A fan's rotor turns on this part at up to 4,000 rpm for five years. With the rear face of the rear bearing as datum, two ball bearings with 4 mm bores lie at 0 to 4 and 17.5 to 21.5 mm, and a brass bush with a 3.97 mm bore grips from 25.5 to 30.5 mm; a DIN 6799 clip for a 3.2 mm groove, 0.6 mm thick, must bear on the rear bearing at 0 and pull with up to 7 N, and a cover lies 2.7 mm behind. The front bearing must be free to slide under its preload spring, the rotor goes in from the front as a unit and can drop 0.3 mm, and the yearly need is 100,000.

One diameter, 3.99 mm, does both jobs: it is 0.02 mm tight in the bush and 0.01 mm free in the bearings. The shaft can therefore be plain and centreless ground from end to end, and the rotor slides in from the front.

The material is stainless 420, cut from wire, grooved, hardened and then ground, so that the bearing rings don't wear it as they slide.

The groove is 3.2 mm across and 0.65 mm wide for the 0.6 mm clip, with its front edge level with the bearing's face. Behind it 1.15 mm of shaft remains. Under 7 N its root sees 7 / (π × 3.2 × 1.15) = 0.6 MPa in shear.

The shaft is 32.3 mm long. It ends flush with the bush in front and 0.9 mm short of the cover behind, or 0.6 mm with the rotor dropped. Chamfers of 0.3 mm lead it into the bores.

CAD program (FreeCAD, mm):

```python
"""Shaft, front end up. Its rear end is at z = 0, and the rear face of the rear bearing at z = 1.8.

TUBE_Z, SHAFT_Z and CUP_TOP are heights above the fan's rear face, which lies 3 mm behind that bearing face.
"""

import FreeCAD as App
import Part
from FreeCAD import Vector

CUP_TOP = 29.5
BUSH_HEAD_H = 4
SHIM_T = 0.5
END_FLOAT = 0.3
TUBE_Z = 3
TUBE_L = 21.5
SHAFT_D, SHAFT_Z, SHAFT_CHAMFER = 3.99, 1.2, 0.3
GROOVE_D = 3.2
GROOVE_W = 0.65
TUBE_TOP = TUBE_Z + TUBE_L
GROOVE_TOP = TUBE_Z - SHAFT_Z
SPRING_Z = TUBE_TOP + SHIM_T
BUSH_Z = SPRING_Z + END_FLOAT
BUSH_L = CUP_TOP + BUSH_HEAD_H - BUSH_Z
SHAFT_L = BUSH_Z + BUSH_L - SHAFT_Z

shaft = Part.makeCylinder(SHAFT_D / 2, SHAFT_L)
end_edges = [e for e in shaft.Edges if isinstance(e.Curve, Part.Circle)]
shaft = shaft.makeChamfer(SHAFT_CHAMFER, end_edges)

groove_base = Vector(0, 0, GROOVE_TOP - GROOVE_W)
groove = Part.makeCylinder(SHAFT_D, GROOVE_W, groove_base).cut(
    Part.makeCylinder(GROOVE_D / 2, GROOVE_W, groove_base)
)

result = shaft.cut(groove)
Part.show(result)
```
